An operator panel's housing, 540 mm wide and 110 deep, needs its upper cross member: 20 a year. Heights are measured down from the housing's top, depths back from its front, sideways sizes from its middle. The member fits between two uprights 430 mm apart and is welded to them and to a 12.7 mm lid above. A front plate 7.94 mm thick sits with its face 3 mm back; it has blind M4 threads in its rear, 61.5 down and 150 to each side. A rear cover is screwed on at depth 110 with M4 screws, 41 down and 150 to each side. Three cables of 5 to 7 mm come down through the lid at depth 55, in the middle. The screen's frame begins 102 mm down. The front is in plain sight.

One section can form the frame, the seat for the front plate and the thread wall for the cover. An extrusion in 6063-T6 gives all three, welds well, and needs only sawing to 430 mm, drilling and tapping.

The hollow section is 42.3 mm high and 109 deep. Its upper and lower walls are 3 mm. The rear wall is 8 mm, so that the cover's M4 screws have 7 mm of thread without nuts.

A lip 13 mm long and 4 thick stands down behind the front plate, 10.94 mm from the front. That puts the plate's face 3 mm back. Two 4.5 mm holes in the lip let screws in from behind, so none shows at the front. The lip ends 68 mm down, well clear of the screen.

A 25 mm hole goes through both walls in the middle for the cables, with room for a grommet.

CAD program (build123d, mm):

```python
"""Panel top. Along z; x inward, y to the back."""

from build123d import *

X = Vector(1, 0, 0)
Y = Vector(0, 1, 0)
UP = (Align.CENTER, Align.CENTER, Align.MIN)
CLEAR = {3: 3.4, 4: 4.5, 5: 5.5, 6: 6.6, 8: 9}  # ISO 273 clearance holes


def grid(xs, ys, zs):
    return [(x, y, z) for x in xs for y in ys for z in zs]


def pair(half, middle=0):
    return (middle - half, middle + half)


def boss(points, way, d, length, mode=Mode.ADD):
    """Cylinders that start at the points and run that way."""
    with Locations(*[Plane(p, z_dir=way) for p in points]):
        Cylinder(d / 2, length, align=UP, mode=mode)


def holes(points, way, d, depth):
    """Holes that enter at the points and run that way. A hole at a thread's major diameter is tapped."""
    boss(points, way, d, depth, Mode.SUBTRACT)


def rect(us, vs):
    return [(us[0], vs[0]), (us[1], vs[0]), (us[1], vs[1]), (us[0], vs[1])]


PANEL = (540, 110, 650)
PANEL_RIM = 55
PANEL_LIP = 13
PANEL_WALL = 3
PANEL_FRONT_T = 7.94
PANEL_SET_BACK = 3
LIP_T = 4
LID_T = 12.7
PANEL_BEVEL = (28, 8)
PANEL_WAY = 25
PANEL_REAR_WALL = 8
PANEL_SCREWS, BACK_SCREWS_IN = {"side": pair(200), "cross": pair(150)}, 41  # along each member; from the outer edge


def panel_section(kind):
    """(inward from the outer edge, back from the front). A side is bevelled; a cross member has a lip for the front plate."""
    rim, deep, t, seat = PANEL_RIM, PANEL[1], PANEL_WALL, PANEL_SET_BACK + PANEL_FRONT_T
    if kind == "side":
        wide, fall = PANEL_BEVEL
        return [(0, fall), (wide, 0), (rim, 0), (rim, deep), (0, deep)], [[(t, fall + 2), (wide, t), (rim - t, t), (rim - t, deep - PANEL_REAR_WALL), (t, deep - PANEL_REAR_WALL)]]
    lip = [(rim, seat), (rim + PANEL_LIP, seat), (rim + PANEL_LIP, seat + LIP_T), (rim, seat + LIP_T)]
    return [(LID_T, 1), (rim - 4, 1), (rim, PANEL_SET_BACK), *lip, (rim, deep), (LID_T, deep)], [rect((LID_T + t, rim - t), (t + 2, deep - PANEL_REAR_WALL))]


kind = "cross"
top = True

length = PANEL[2] - 2 * LID_T if kind == "side" else PANEL[0] - 2 * PANEL_RIM
with BuildPart() as member:
    with BuildSketch():
        Polygon(*panel_section(kind)[0], align=None)
        Polygon(*panel_section(kind)[1][0], align=None, mode=Mode.SUBTRACT)
    extrude(amount=length / 2, both=True)
    holes(grid([BACK_SCREWS_IN], [PANEL[1]], PANEL_SCREWS[kind]), -Y, 4, PANEL_REAR_WALL)
    if kind == "cross":
        holes(grid([PANEL_RIM + PANEL_LIP / 2], [PANEL_SET_BACK], PANEL_SCREWS[kind]), Y, CLEAR[4], 20)
    if top:
        holes([(0, PANEL[1] / 2, 0)], X, PANEL_WAY, PANEL_RIM)

result = member.part
```
